Two folding blades are carried on a drone's motor by this part. Datum: the motor's top face on the rotor axis, x along the spread blades.

- Motor: a 36 mm centring bore, 10 mm deep, and M5 threads below it at x ±10, y ±23.
- Blades: necks 36 mm wide, each turning about an upright 16 mm sleeve at x ±54, which an M10 bolt clamps. Neck and washers stack 16 mm high from z 14.
- A tie plate lies across the top at z 30, under the same bolts.
- Each blade folds 90° either way and must stop there.
- At 2,400 rpm each blade pulls outward with 6.4 kN; the pair lifts 760 N.
- Low weight matters. Outdoors, in spray. 800 a year.

Each blade's pull must pass through the hub to the other blade, which balances it, and its lift from its bolt into the motor, so the hub is one piece of 7075-T6, milled and anodised. A bar 36 mm wide and 14 mm thick joins the two pivots. Across each pivot, seat and thread leave 346 of its 504 mm², and there the pull of 6.4 kN is still only 18.5 MPa; the thickness is there for the threads and for bending.

Each sleeve is let 3 mm into the bar, so the blade's pull bears on the sleeve and does not shear the bolt's thread. Below it remain 11 mm of M10 thread.

A post between the blades rises to z 30 and carries the tie plate. Its ends stand at x ±36, exactly half a neck's width from the pivots, so a folded blade's flank comes to rest against them. The post is waisted to 25 mm and hollowed to save weight.

A round foot, 64 mm across, takes the four M5 screws beside the bar, and a 4 mm pilot centres the hub. A 31 mm recess, 13 mm deep from below, lightens the middle, where the foot adds section to the bar.

The model, in CadQuery:

```python
"""Propeller hub. The motor's top face, z 0 in the brief, lies at z = 112 here."""

import cadquery as cq

CAP_TOP = 112
CAP_PILOT = 36
HUB_PILOT_L = 4
BLADE_X = 54
BLADE_BOLT = 10
NECK_W = 36
HUB_FOOT_R, HUB_FOOT_TOP, HUB_BAR_TOP, HUB_POST_TOP, HUB_BOLT = 32, 122, 126, 142, (10, 23)
WAIST_W, WAIST_R = 25, 100  # of the tie plate and the post under it
PIVOT_D = 16
PIVOT_IN = (3, 2)
LEAD_IN = 0.5
CLEAR = {3: 3.4, 4: 4.5, 5: 5.5, 6: 6.6, 8: 9}
POST_X = BLADE_X - NECK_W / 2
BLADES = [(BLADE_X, 0), (-BLADE_X, 0)]


def level(z):
    return cq.Workplane("XY", origin=(0, 0, z))


foot = (
    level(CAP_TOP)
    .slot2D(2 * BLADE_X + NECK_W, NECK_W)
    .extrude(HUB_FOOT_TOP - CAP_TOP)
    .union(level(CAP_TOP).circle(HUB_FOOT_R).extrude(HUB_FOOT_TOP - CAP_TOP))
    .edges("|Z")
    .edges(cq.selectors.BoxSelector(
        (-HUB_FOOT_R + 1, -NECK_W / 2 - 1, CAP_TOP),
        (HUB_FOOT_R - 1, NECK_W / 2 + 1, HUB_FOOT_TOP),
    ))
    .fillet(8.5)
)

bar = (
    level(HUB_FOOT_TOP)
    .slot2D(2 * BLADE_X + NECK_W, NECK_W)
    .extrude(HUB_BAR_TOP - HUB_FOOT_TOP)
)

# the post carries the tie plate and stops the blades
post_h = HUB_POST_TOP - HUB_BAR_TOP
post = (
    level(HUB_BAR_TOP)
    .rect(2 * POST_X, NECK_W)
    .extrude(post_h)
    .edges("|Z")
    .fillet(2)
    .cut(level(HUB_BAR_TOP).rarray(1, WAIST_W + 2 * WAIST_R, 1, 2).circle(WAIST_R).extrude(post_h))
    .cut(level(HUB_BAR_TOP).slot2D(2 * POST_X - 10, WAIST_W - 8).extrude(post_h))
)

# pilot
pilot = (
    level(CAP_TOP)
    .circle(CAP_PILOT / 2 - 0.02)
    .extrude(-HUB_PILOT_L)
    .faces("<Z")
    .edges()
    .chamfer(LEAD_IN)
)

lightening = level(CAP_TOP - HUB_PILOT_L).circle(31 / 2).extrude(13)
sleeve_seats = (
    level(HUB_BAR_TOP)
    .pushPoints(BLADES)
    .circle((PIVOT_D + 0.02) / 2)
    .extrude(-PIVOT_IN[0])
)
blade_bolts = (
    level(CAP_TOP)
    .pushPoints(BLADES)
    .circle(BLADE_BOLT / 2)
    .extrude(HUB_BAR_TOP - PIVOT_IN[0] - CAP_TOP)
)
cap_screws = (
    level(CAP_TOP)
    .rarray(2 * HUB_BOLT[0], 2 * HUB_BOLT[1], 2, 2)
    .circle(CLEAR[5] / 2)
    .extrude(HUB_FOOT_TOP - CAP_TOP)
)

hub = (
    foot
    .union(bar)
    .union(post)
    .union(pilot)
    .cut(lightening)
    .cut(sleeve_seats)
    .cut(blade_bolts)
    .cut(cap_screws)
)

result = hub
```
